- Housing between a robot's bend joint and its tool-roll joint, with a pair of mitre gears inside, 26.8 mm across, one on each axis.
- Datum: the crossing of the bend axis (y) and roll axis (x).
- Swings ±115° between fork cheeks 72 mm apart, which reach about 55 mm from the bend axis in front, above and below. The fork's root is 46 mm behind, and from 10 mm above and below the axis it slopes back, to 67 mm behind at the cheeks' edges.
- At y = +20: bend reducer's output, 50 mm spigot, six M5 on a 24 mm circle. Its fixed case, 62 mm across, surrounds it from y = 23.5 outward.
- At y = −27 to −34: ball bearing, 37 mm outside, which must float endwise.
- At x = 80: roll reducer, 48 mm spigot, 70 mm flange, eight M3 on a 62 mm circle. At x = 58: gear-shaft carrier, 32 mm spigot, three M3 on 39 mm.
- Mastering: at the bend's zero a 4 mm gauge pin comes through the fork into the face at y = −34, at x = 26. At the roll's zero the finger of a gauge on the tool flange's dowel finds a groove, 1 mm deep, under the nose's rim.
- Peak torque 56 N m about y. Holds grease; IP54.
- 300 a year.

It hangs at the end of a long arm, so it is a small A356-T6 sand casting, cored through and bored from three sides. A barrel 68 mm wide and 84 mm across leaves 2 mm to each cheek.

The roll reducer needs a 70 mm nose, which between cheeks 72 mm apart would leave only 1 mm against cast faces. So the neck is 56 mm across as far as x = 54, and swells to 70 only at x = 68, beyond the cheeks' edge. With the wrist straight it keeps 8 mm a side between the cheeks. At ±115° part of the swell dips between them, with just over 3 mm a side, and the nose clears the fork's sloping root by 2.5 mm.

The bend output bolts to a 5.5 mm web from inside the gear space. At 56 N m each of six screws sees 56 / 0.012 / 6 = 780 N, which friction carries. One screw, beside the gear, is countersunk.

The bearing's seat is 0.5 mm deeper than the bearing, so the reducer alone sets the sideways position. A 10 mm hole cut with that seat centres the opposite one. Two M6 ports let grease in and out.

CAD program (FreeCAD, mm):

```python
"""Wrist body."""

import math
import FreeCAD as App
import Part
from FreeCAD import Vector

UP, DOWN, FRONT, REAR, NEAR, FAR = Vector(0, 0, 1), Vector(0, 0, -1), Vector(1, 0, 0), Vector(-1, 0, 0), Vector(0, -1, 0), Vector(0, 1, 0)
ORIGIN = Vector(0, 0, 0)
PITCH = {3: 0.5, 6: 1}


def circle(d, count, first=0):
    angles = [math.radians(first + k * 360 / count) for k in range(count)]
    return [(d / 2 * math.cos(a), d / 2 * math.sin(a)) for a in angles]


def spin(profile, at, out):
    """Revolves (radius, height) points about the line through `at` along `out`."""
    side = REAR if out.y else FAR
    points = [at + side * r + out * h for r, h in profile]
    solid = Part.Face(Part.makePolygon(points + points[:1])).revolve(at, out, 360)
    if solid.Volume < 0:
        solid.reverse()
    return solid


def rod(d, start, end, at, out):
    return spin([(0, start), (d / 2, start), (d / 2, end), (0, end)], at, out)


def seat(at, out, d, depth, lead=0.5):
    """A round seat with a 45 degree lead-in of that width."""
    r = d / 2
    mouth = [(0, 0.2), (r + lead + 0.2, 0.2), (r, -lead)] if lead else [(0, 0.2), (r, 0.2)]
    return spin(mouth + [(r, -depth), (0, -depth)], at, out)


def tapped(at, out, d, thread, depth, sink=()):
    """thread: tapped depth; sink: (diameter, height) of a counterbore above the mouth."""
    r = d / 2
    core = r - PITCH[d] / 2
    mouth = [(0, sink[1]), (sink[0] / 2, sink[1]), (sink[0] / 2, 0), (r, 0)] if sink else [(0, 0.2), (r, 0.2)]
    return spin(mouth + [(r, -thread), (core, -thread), (core, -depth), (0, -depth - 0.6 * core)], at, out)


tight = 0.005
zero_j5_x, zero_wrist_pin, zero_groove, zero_groove_depth = 26, 4, 6.35, 1
j5_body, j5_output = 62, 50
j5_output_spots = circle(24, 6)
j6_spigot = 48
j6_case_spots = circle(62, 8, 22.5)
j6_carrier_spots = circle(39, 3)
oring_cord, oring_width, oring_depth = 1.5, 2.1, 1.15  # in a step round a pilot
output_oring = 40  # in the face that meets the bend reducer's output
wrist_r, wrist_side, wrist_nose, wrist_face = 42, 34, 35, 80
carrier_seat, bearing_float, pilot, web, plug_seat = 58, 0.5, 2, 5.5, 39
neck_r, neck_end, neck_flare = 28, 54, 14  # slim between the cast cheeks; at either end of the bend part of the swell dips between them
output_y = 20
web_y = output_y - web
bearing_d, bearing_width = 37, 7
gears_d = 36

# the swell round the bend axis
shoulder = wrist_side - 4
shoulder_r = wrist_r - 1
side_r = shoulder_r - 5 * 4 / 6
swell = spin([(0, -wrist_side), (side_r, -wrist_side), (shoulder_r, -shoulder), (wrist_r, 0),
              (shoulder_r, shoulder), (side_r, wrist_side), (0, wrist_side)], ORIGIN, FAR)

# the neck and nose along X
neck = spin([(0, 0), (neck_r, 0), (neck_r, neck_end), (wrist_nose, neck_end + neck_flare),
             (wrist_nose, wrist_face), (0, wrist_face)], ORIGIN, FRONT)

part = swell.fuse(neck).removeSplitter()

near_side = Vector(0, -wrist_side, 0)
j6_seat = Vector(wrist_face, 0, 0)
tools = [
    seat(Vector(0, wrist_side, 0), FAR, j5_body + 2, wrist_side - output_y - pilot, 0),
    seat(Vector(0, output_y + pilot, 0), FAR, j5_output, pilot),
    seat(near_side, NEAR, bearing_d + 2 * tight, bearing_width + bearing_float),
    seat(near_side, NEAR, gears_d, wrist_side + web_y, 0),
    seat(j6_seat, FRONT, 28.5, 74, 0),
    seat(Vector(carrier_seat, 0, 0), FRONT, 32, 32),
    # the step for an O-ring, and the pilot bore under it
    seat(j6_seat, FRONT, j6_spigot + 2 * oring_width, oring_depth, 0),
    seat(Vector(wrist_face - oring_depth, 0, 0), FRONT, j6_spigot, wrist_face - carrier_seat - oring_depth, 0.3),
]

for u, v in j5_output_spots:
    tools.append(rod(5.5, -0.5, web + 0.5, Vector(u, web_y, -v), FAR))

# cut with the bearing seat; the output seat is centred on it
tools.append(rod(10, -0.5, web + 0.5, Vector(0, web_y, 0), FAR))

pin_r = zero_wrist_pin / 2
tools.append(spin([(0, 0.2), (pin_r, 0.2), (pin_r, -6), (0, -6 - 0.6 * pin_r)], Vector(zero_j5_x, -wrist_side, 0), NEAR))

for u, v in j6_case_spots:
    tools.append(tapped(Vector(wrist_face, -v, u), FRONT, 3, 8, 10))
for u, v in j6_carrier_spots:
    tools.append(tapped(Vector(carrier_seat, -v, u), FRONT, 3, 6, 8))

# grease ports
for out in (DOWN, UP):
    tools.append(tapped(out * plug_seat, out, 6, 12, plug_seat - gears_d / 2 + 1, (12, wrist_r - plug_seat + 0.5)))

# the screw beside the mitre gear lies flush
u, v = j5_output_spots[0]
hole_r, cone_r = 5.5 / 2, 11.4 / 2
tools.append(spin([(0, 0.2), (cone_r + 0.2, 0.2), (hole_r, hole_r - cone_r), (0, hole_r - cone_r)], Vector(u, web_y, -v), NEAR))

middle = output_oring + oring_cord
inner, outer = (middle - oring_width) / 2, (middle + oring_width) / 2
tools.append(spin([(inner, -oring_depth), (outer, -oring_depth), (outer, 1), (inner, 1)], Vector(0, output_y, 0), FAR))

# a mastering groove along X, for the finger of a gauge that sits on the tool flange's dowel
groove_level = zero_groove_depth - wrist_nose - zero_groove / 2
tools.append(rod(zero_groove, wrist_face - 10, wrist_face + 1, Vector(0, 0, groove_level), FRONT))

for tool in tools:
    part = part.cut(tool)

result = part.removeSplitter()
Part.show(result)
```
